Pivot for a sprung coulter leg that swings 28° whenever it meets a stone.

1. The pin stands out from one side of a 15 mm steel bracket with a 20.2 mm hole. The bracket's face is the datum.
2. The leg's hub turns on it. The hub is 73 mm long over its bush flanges, with a 25 mm bore, and its middle lies about 45 mm from the face.
3. However hard the pin is tightened, the hub must stay free, with about 0.4 mm of end play.
4. The hub presses with 3.3 kN across the pin. A side force on the disc adds 164 N m of tilting.
5. The hub comes off for new bushes. Soil, water and grease are present.
6. Yearly number: 125, five to a machine.

The pin is held at one end only, so its root decides the material. The moment there is up to 3.3 kN x 37 mm + 164 N m = 286 N m. On 24.96 mm diameter that is about 190 MPa. The nut must pull with about 48 kN to keep the collar shut, which is 230 MPa in the 16.25 mm relief before the thread. Heat-treated 42CrMo4 bears this with room for shocks.

It is turned from 46 mm hexagon bar. The hexagon stays as a collar 8 mm thick, which an M20 nut draws against the bracket; it also takes the spanner. A plain neck 9 mm long sits in the bracket's hole before the thread begins.

The hub runs beyond the collar, where the nut cannot pinch it. A groove 1.3 mm wide, ending 84.6 mm from the face, takes a circlip. With a 2 mm washer it leaves 0.4 mm of play. Zinc plating keeps off rust.

The model, in CadQuery:

```python
"""Leg pin."""

import math
import cadquery as cq

PITCH = {3: 0.5, 4: 0.7, 5: 0.8, 6: 1, 8: 1.25, 10: 1.5, 12: 1.75, 16: 2, 20: 2.5}
CIRCLIP, CIRCLIP_T, CIRCLIP_GROOVE = {20: (19, 2.6), 25: (23.9, 3)}, 1.2, 1.3  # DIN 471, by shaft: the groove's diameter and the ring's breadth
PIVOT_D = 25
BUSH_WALL, THRUST_T, END_FLOAT, PIN_PLAY, PIN_END = 1.5, 2, 0.4, 0.04, 3  # on a collared pin, between machined faces
LEG_SLEEVE = (45, 70)
LEG_COLLAR = (46, 8)


def collared_pin(across, collar, diameter, hub, size, seat, tail):
    """Its nut draws a wide hexagon collar against a plate on z = 0. A bushed hub runs beyond the collar, behind a washer and a circlip, where no nut can pinch it."""
    r, m, groove = (diameter - PIN_PLAY) / 2, size / 2, circlip_face(collar, hub)
    root, relief, floor, end = m - 0.75 * PITCH[size], -seat - 2 * PITCH[size], CIRCLIP[diameter][0] / 2, groove + PIN_END
    hexagon = cq.Workplane("XY").polygon(6, across / math.cos(math.pi / 6)).extrude(collar)
    shank = (
        cq.Workplane("XZ")
        .moveTo(0, -tail)
        .lineTo(root, -tail)
        .lineTo(m, m - root - tail)
        .lineTo(m, relief)
        .lineTo(root, relief)
        .lineTo(root, -seat)
        .lineTo(m, -seat)
        .lineTo(m, 0)
        .lineTo(r + 2, 0)
        .lineTo(r + 2, collar)
        .lineTo(r + 0.4, collar)
        .tangentArcPoint((r, collar + 0.4), relative=False)
        .lineTo(r, groove - CIRCLIP_GROOVE)
        .lineTo(floor, groove - CIRCLIP_GROOVE)
        .lineTo(floor, groove)
        .lineTo(r, groove)
        .lineTo(r, end - 1)
        .lineTo(r - 1, end)
        .lineTo(0, end)
        .close()
        .revolve(360, (0, 0, 0), (0, 1, 0))
    )
    return hexagon.union(shank)


def circlip_face(collar, hub):
    """The outer flank of a collared pin's groove."""
    return collar + hub + 2 * BUSH_WALL + END_FLOAT + THRUST_T + CIRCLIP_T


LEG_PIN = (*LEG_COLLAR, PIVOT_D, LEG_SLEEVE[1], 20, 9, 43)

result = collared_pin(*LEG_PIN)
```
